A toy quadcopter's propeller must come off with one screw, yet never slip on its thin steel shaft. Design the adapter between the two; four per toy, 400,000 a year.

Datum: rotor axis, z up from the body's seam, mm. The shaft is 1.5 up to z 16.8, then narrows to a knurled 1.3 from z 17.1 to its end at 22.6. Below is a bush whose face is at z 14.2; leave 0.1 above it, half of the end float. The propeller's hub stands at z 19. Its socket is 3.8 round at z 19, with a flat 1.6 from the axis; it narrows upward by 0.6° a side, flat included, and ends at z 27.2. A 1.4 × 5 tapping screw comes down the axis from a seat at z 28.2, so its tip is at 23.2.

Torque peaks at 8 mN m and lift is 0.44 N.

The screw should only hold the propeller down, so torque goes through a flat. The upper part is a 3.7 mm spigot with its flat 1.55 mm from the axis, 0.05 mm clear of the socket, whose taper it shares. At 8 mN m the flat's edge, about 1 mm off the axis, takes some 8 N, spread over 8 mm of height.

Acetal holds a screw thread and slides well on the bush if it touches. It is injection moulded, parted at the shoulder. Below z 19 the body is 4.5 mm, which leaves a narrow ledge for the hub to stand on.

The bore follows the shaft in two steps, 1.48 and 1.28 mm. That is only 0.02 mm tight, because the knurl does the holding and a hard press would strain the thin wall beside the flat. A cone at the mouth starts the shaft.

Above the shaft's end a 1.1 mm pilot takes 3.9 mm of the screw, its point included.

CAD program (build123d, mm):

```python
"""Sleeve."""

import math
from build123d import *

DRAFT = 0.6
PLAY = 0.1
LIGHT = 0.02
SMALL_PILOT_D = 1.1
NECK_TOP = 14
WHEEL_Z = -8
SHAFT_D = 1.5
SHAFT_L = 30
SHAFT_HEAD_H = 0.6
TIP_D, TIP_L, TIP_ROOM = 1.3, 5.5, 0.5  # knurled for the sleeve, and thin enough to pass the bushes
BUSH_PROUD = 0.2
HUB_Z = 19
HUB_SEAT, HUB_FLOOR = 28.2, 1.0
SLEEVE_D, SLEEVE_Z = 4.5, NECK_TOP + BUSH_PROUD + PLAY  # pressed on against a 0.2 feeler, which sets the end float
SPIGOT_D, SPIGOT_FLAT = 3.7, 1.55  # the flat drives the propeller, whose screw only holds it down


def lean(height, draft=DRAFT):
    return abs(height) * math.tan(math.radians(draft))


def post(d, z0, z1, draft=DRAFT):
    """A round boss or core pin, d across at z0, narrowing toward z1 (widening, if the draft is negative)."""
    plane = Plane((0, 0, z0), x_dir=(1, 0, 0), z_dir=(0, 0, z1 - z0))
    if not draft:
        return Solid.make_cylinder(d / 2, abs(z1 - z0), plane)
    return Solid.make_cone(d / 2, d / 2 - lean(z1 - z0, draft), abs(z1 - z0), plane)


def slab(x0, x1, y0, y1, z0, z1, draft=DRAFT):
    """A rib or pocket with these sides at z0, narrowing toward z1 (widening, if the draft is negative)."""
    (x0, x1), (y0, y1), e = sorted((x0, x1)), sorted((y0, y1)), lean(z1 - z0, draft)
    near = [(x0, y0, z0), (x1, y0, z0), (x1, y1, z0), (x0, y1, z0)]
    far = [(x0 + e, y0 + e, z1), (x1 - e, y0 + e, z1), (x1 - e, y1 - e, z1), (x0 + e, y1 - e, z1)]
    sides = [[near[k - 1], near[k], far[k], far[k - 1]] for k in range(4)]
    return sewn([Face(Wire.make_polygon(corners)) for corners in (near, far, *sides)])


def sewn(faces):
    return Solid(Shell(faces)).fix()


def end_edges(shape, axis, k):
    return shape.faces().sort_by(axis)[k].edges()


def spigot(grow=0.0):
    """The round with a flat by which the sleeve drives the propeller."""
    with BuildPart(mode=Mode.PRIVATE) as shape:
        top = HUB_SEAT - HUB_FLOOR - (0 if grow else PLAY)
        add(post(SPIGOT_D + 2 * grow, HUB_Z, top))
        add(slab(-SPIGOT_D, SPIGOT_FLAT + grow, -SPIGOT_D, SPIGOT_D, HUB_Z, top), mode=Mode.INTERSECT)
    return shape.part


SHAFT_Z = WHEEL_Z + SHAFT_HEAD_H  # under the head
SHAFT_TOP = SHAFT_Z + SHAFT_L
TIP_Z = SHAFT_TOP - TIP_L

with BuildPart() as sleeve:
    add(post(SLEEVE_D, HUB_Z, SLEEVE_Z))
    add(spigot())
    chamfer(end_edges(sleeve, Axis.Z, -1), 0.15)
    add(post(SHAFT_D - LIGHT, SLEEVE_Z, TIP_Z + TIP_ROOM, 0), mode=Mode.SUBTRACT)
    add(post(TIP_D - LIGHT, SLEEVE_Z, SHAFT_TOP + TIP_ROOM, 0), mode=Mode.SUBTRACT)
    add(post(SHAFT_D + 0.4, SLEEVE_Z, SLEEVE_Z + 0.5, 30), mode=Mode.SUBTRACT)
    add(post(SMALL_PILOT_D, SLEEVE_Z, HUB_SEAT, 0), mode=Mode.SUBTRACT)

result = sleeve.part
```
